One side wall of a quadcopter's camera cage. Datum: craft centre line at ground level, x left, y aft, z up, mm.

Its inner face lies at x = 11. It stands on a plate at z = 6, with M3 screws from below at y = −68.3 and −74.3. The top deck rests on it at z = 35, with an M3 screw at y = −40.5. All three are at x = 13.5.

An M3 screw through its side, at (y −52.6, z 32.7), pulls it onto a 5 mm cross spacer. A soft camera mount has two keys, 2.3 high: 5.4 x 3.6 at (−46.5, 32) and 5.4 x 2.6 at (−58.8, 33.6).

The flight camera's soft seat plugs through the wall between y −81 and −53.5, z 12.5 and 30. Its 2.5 mm flange must stand 1 mm proud inward.

A crash puts 126 N fore and aft on the top screw. Quantity: 1,500 a year.

Three screws enter this wall through its edges, so it needs a material that holds threads there. I mill it from 7075-T6 plate. At 5 mm thick, an M3 thread on x = 13.5 has 1 mm of metal on each side.

The top screw goes into a lug 6 mm deep. It is weakest across the thread, where 2 mm of the 5 mm thickness is left. With 126 N at the lug's upper face, that section sees 126/(2 × 6) + 126 × 3/(2 × 6²/6) = 42 MPa. 7075-T6 yields near 500 MPa, so strength is ample.

A large window takes the camera seat. Round it the inner face is relieved by 1.5 mm, which leaves the 2.5 mm flange 1 mm proud. Two pockets, 2.5 mm deep, hold the mount's keys with 0.2 mm to spare at the bottom. A plain 3.2 mm hole passes the spacer's screw.

The nose slopes back above and below its foremost point. A 1.1 mm bevel follows the nose and the top edge on the outside, which also has four shallow grooves.

CAD program (FreeCAD, mm):

```python
"""Left cheek."""

import math
import FreeCAD as App
import Part
from FreeCAD import Vector

M3 = 3
M3_CLEAR = 3.2
BOTTOM_T = 3
ARM_T = 6
MIDDLE_T = 3
BAY_H = 20
BOTTOM_Z = 3
ARM_Z = BOTTOM_Z + BOTTOM_T
MIDDLE_Z = ARM_Z + ARM_T
BAY_Z = MIDDLE_Z + MIDDLE_T
TOP_Z = BAY_Z + BAY_H
POST_X = 13.5
FRONT_SCREW = (POST_X, -40.5)
CAGE_FOOT = (POST_X, -68.3)  # a sunk screw centres the cheek and clamps it straight to the bottom plate
BUMPER_SCREW = (POST_X, -74.3)  # the cheek's second screw, which also carries the chin bumper
CHEEK_X, CHEEK_T = 11, 5
CHEEK_BEVEL = 1.1
CHEEK_TAP_DEPTH = 7  # through the lug and the foot
CHEEK_FRONT = [(-77, ARM_Z), (-86.8, 18.3), (-77.5, 34), (-50, 37.3), (-44.4, 37.3)]
CHEEK_REAR = [(-44.4, TOP_Z), (-36.8, TOP_Z), (-36.8, 29), (-43.8, 29, 2.1), (-57.5, 13.3), (-61.5, 12.7, 2.1), (-65.3, 8.2, 2.1), (-65.3, ARM_Z)]
CHEEK_WINDOW = [(-76, 12.5), (-65, 12.5), (-53.5, 26), (-57, 29.6), (-62, 30.2), (-74, 27.2), (-80.8, 17.5)]
CHEEK_WINDOW_R = 1.6
CHEEK_RELIEF = [(-78, 11.3), (-64, 11.3), (-52.2, 25.6), (-56.6, 30.6), (-62, 31.5), (-80, 29.5), (-84, 32), (-92, 18), (-84, 9)]
CHEEK_RELIEF_DEPTH = 1.5
CHEEK_GROOVES = [(-58.3, 33.5, 83), (-65.3, 32.5, 83), (-80.3, 23.6, 160), (-82.8, 19.2, 160)]  # y, z, direction
CHEEK_GROOVE_W, CHEEK_GROOVE_L, CHEEK_GROOVE_DEPTH = 2, 10, 0.6
CAGE_SPACER = (-52.6, 32.7)
MOUNT_KEYS = [(-46.5, 32, 3.6), (-58.8, 33.6, 2.6)]  # y, z, height: one behind the spacer and one before it, each filling its pocket
KEY_L = 5.4
KEY_R = 1.1
KEY_POCKET_DEPTH = 2.5


def outline(corners, x, r=0):
    """A face at x through corners (y, z) or (y, z, radius)."""
    points = [Vector(x, c[0], c[1]) for c in corners]
    radii = [c[2] if len(c) > 2 else r for c in corners]
    bends = []  # start, middle and end of the arc at each corner
    for i, (p, radius) in enumerate(zip(points, radii)):
        if not radius:
            bends.append((p, p, p))
            continue
        back = (points[i - 1] - p).normalize()
        ahead = (points[(i + 1) % len(points)] - p).normalize()
        half = back.getAngle(ahead) / 2
        inward = (back + ahead).normalize()
        reach = radius / math.tan(half)
        middle = p + inward * (radius / math.sin(half) - radius)
        bends.append((p + back * reach, middle, p + ahead * reach))
    edges = []
    for i, (start, middle, end) in enumerate(bends):
        edges.append(Part.LineSegment(bends[i - 1][2], start).toShape())
        if radii[i]:
            edges.append(Part.Arc(start, middle, end).toShape())
    return Part.Face(Part.Wire(edges))


def slot(y, z, direction, x):
    """A face at x, round at both ends."""
    angle = math.radians(direction)
    along = Vector(0, math.cos(angle), math.sin(angle))
    across = Vector(0, -math.sin(angle), math.cos(angle)) * (CHEEK_GROOVE_W / 2)
    tip = along * (CHEEK_GROOVE_W / 2)
    a = Vector(x, y, z) - along * (CHEEK_GROOVE_L / 2)
    b = Vector(x, y, z) + along * (CHEEK_GROOVE_L / 2)
    return Part.Face(Part.Wire([
        Part.LineSegment(a + across, b + across).toShape(),
        Part.Arc(b + across, b + tip, b - across).toShape(),
        Part.LineSegment(b - across, a - across).toShape(),
        Part.Arc(a - across, a - tip, a + across).toShape(),
    ]))


CHEEK_OUTLINE = [*CHEEK_FRONT, *CHEEK_REAR]
CHEEK_FACE_X = CHEEK_X + CHEEK_T


def mount_keys():
    keys = []
    for y, z, height in MOUNT_KEYS:
        dy, dz = KEY_L / 2, height / 2
        corners = [(y - dy, z - dz), (y + dy, z - dz), (y + dy, z + dz), (y - dy, z + dz)]
        keys.append(outline(corners, CHEEK_X, KEY_R))
    return keys


def make_left_cheek():
    cheek = outline(CHEEK_OUTLINE, CHEEK_X).extrude(Vector(CHEEK_T, 0, 0))
    # the bevel round the nose and along the top
    runs = [Vector(CHEEK_FACE_X, (a[0] + b[0]) / 2, (a[1] + b[1]) / 2) for a, b in zip(CHEEK_FRONT, CHEEK_FRONT[1:])]
    bevelled = [e for e in cheek.Edges if any((e.CenterOfMass - run).Length < 0.01 for run in runs)]
    cheek = cheek.makeChamfer(CHEEK_BEVEL, bevelled)
    cheek = cheek.cut(outline(CHEEK_WINDOW, CHEEK_X, CHEEK_WINDOW_R).extrude(Vector(CHEEK_T, 0, 0)))
    cheek = cheek.cut(outline(CHEEK_RELIEF, CHEEK_X, CHEEK_WINDOW_R).extrude(Vector(CHEEK_RELIEF_DEPTH, 0, 0)))
    for key in mount_keys():
        cheek = cheek.cut(key.extrude(Vector(KEY_POCKET_DEPTH, 0, 0)))
    for y, z, direction in CHEEK_GROOVES:
        cheek = cheek.cut(slot(y, z, direction, CHEEK_FACE_X).extrude(Vector(-CHEEK_GROOVE_DEPTH, 0, 0)))
    cheek = cheek.cut(Part.makeCylinder(M3_CLEAR / 2, CHEEK_T, Vector(CHEEK_X, *CAGE_SPACER), Vector(1, 0, 0)))
    cheek = cheek.cut(Part.makeCylinder(M3 / 2, CHEEK_TAP_DEPTH, Vector(*FRONT_SCREW, TOP_Z - CHEEK_TAP_DEPTH)))
    for screw in (CAGE_FOOT, BUMPER_SCREW):
        cheek = cheek.cut(Part.makeCylinder(M3 / 2, CHEEK_TAP_DEPTH, Vector(*screw, ARM_Z)))
    return cheek.removeSplitter()


result = make_left_cheek()
Part.show(result)
```
